Insulation for a short length of cold suction pipe in an outdoor chiller. Without it damp air would condense on the pipe.

- Pipe: steel, 133 mm outside, rising at 20°. The straight part to be covered is 227 mm long, from a stop valve's weld end to an elbow that has its own insulating cover.
- The pipe is already welded at both ends and leak-tested when the insulation goes on, so nothing can be slid over it.
- Pipe surface: 2 °C. Air: 35 °C with a dew point of 24 °C; take 9 W/m²K from air to surface. The outside must stay dry in these conditions.
- No load but its own weight. Damp air must not get in at the joints.
- One per unit, 60 a year.

The outside has to stay above the 24 °C dew point. Foam of 0.036 W/mK, 10 mm thick, passes 3.6 W/m²K, so the surface lies 33 x 3.6 / (3.6 + 9) = 9.4 K below the air, at about 25.6 °C. With 6 mm it would be near 22 °C and wet.

Elastomeric foam has closed cells, so damp air doesn't creep through it to the cold steel. It also bends easily round a 133 mm pipe.

Since both ends of the pipe are already welded, a closed sleeve can't be fitted. A plain strip is cut from 10 mm sheet, 227 mm wide, wrapped once round the pipe and glued along its seam and to the pipe. That makes a jacket 153 mm across. Its ends are square. One is glued to the elbow's cover; the other stops at the valve's weld end, where glue under the foam keeps damp air out.

The model, in CadQuery:

```python
"""Suction neck lagging."""

from math import radians, sin
import cadquery as cq

COMPRESSOR_Z = 562
MALE_Z = -85
SUCTION_VALVE_REACH = 140
SUCTION_D = 133
SUCTION_R = 127
LAGGING_T = 10
SUCTION_TILT = 20
SUCTION_TOP_Z = 900

# How far the pipe climbs, from the stop valve's axis to the axis of the level pipe after the elbow.
rise = SUCTION_TOP_Z - 2 * SUCTION_R - (COMPRESSOR_Z + MALE_Z)

outside = SUCTION_D + 2 * LAGGING_T
inside = SUCTION_D
length = rise / sin(radians(SUCTION_TILT)) - SUCTION_VALVE_REACH - SUCTION_R

result = cq.Workplane("YZ").circle(outside / 2).circle(inside / 2).extrude(length)
```
